Four M6 screws clamp a stack on a moving carriage: a hood's base plate on top, a motor plate below, both aluminium. Something has to hold the two plates 20 mm apart at each screw.

With the motor plate's top as zero, the hood plate's underside is at 20 mm. The hood plate has a 6.6 mm hole. The motor plate has a slot 6.6 mm wide and 12.6 mm long, because it slides to tension a belt before the screws are tightened. Each screw's axis lies 6.5 mm from the motor plate's edge.

Each screw pulls with 5 kN. The carriage moves at 1 m/s in oil mist, under a cover. 800 a year.

A plain sleeve does this: 20 mm long, bored 6.6 mm for the screw.

The outside diameter is set by the slot below. At 12 mm the sleeve stays inside the plate's edge, and 2.7 mm of it bears on each side of the slot. That leaves at least 38 mm² of contact, so 5 kN presses with 130 MPa, half the yield of 6061-T6. In the sleeve's own section it is 63 MPa.

Aluminium 6061-T6 matches the plates and needs no coating against the oil mist. The sleeve is turned and parted off from bar. Its two end faces set the height of the hood, so all four are cut to the same length.

The model, in FreeCAD:

```python
"""Hood spacer."""

import FreeCAD as App
import Part
from FreeCAD import Vector

GUIDES = {25: dict(rail=(23, 22), block=(48, 84, 40), holes=35, m=6, sunk=9), 15: dict(rail=(15, 15), block=(34, 61, 28), holes=26, m=4, sunk=5.3)}
MOTOR_POST = (90, 12, 52)
MOTOR_PLATE = 10
BED_Z = 1180
CARRIAGE_Z = (BED_Z + GUIDES[15]["block"][2], 1238)
GEARBOX_Z = CARRIAGE_Z[1] + MOTOR_POST[2] + MOTOR_PLATE
HOOD_BASE_Z = (1320, 1328)
METRIC = {3: (0.5, 3.4, 6.5, 5.5, 2.5), 4: (0.7, 4.5, 8, 7, 3), 5: (0.8, 5.5, 10, 8.5, 4), 6: (1, 6.6, 11, 10, 5),
          8: (1.25, 9, 15, 13, 6), 10: (1.5, 11, 18, 16, 8), 12: (1.75, 13.5, 20, 18, 10)}

bore = METRIC[6][1]
outside = 12
length = HOOD_BASE_Z[0] - GEARBOX_Z

result = Part.makeCylinder(outside / 2, length).cut(Part.makeCylinder(bore / 2, length + 2, Vector(0, 0, -1)))
Part.show(result)
```
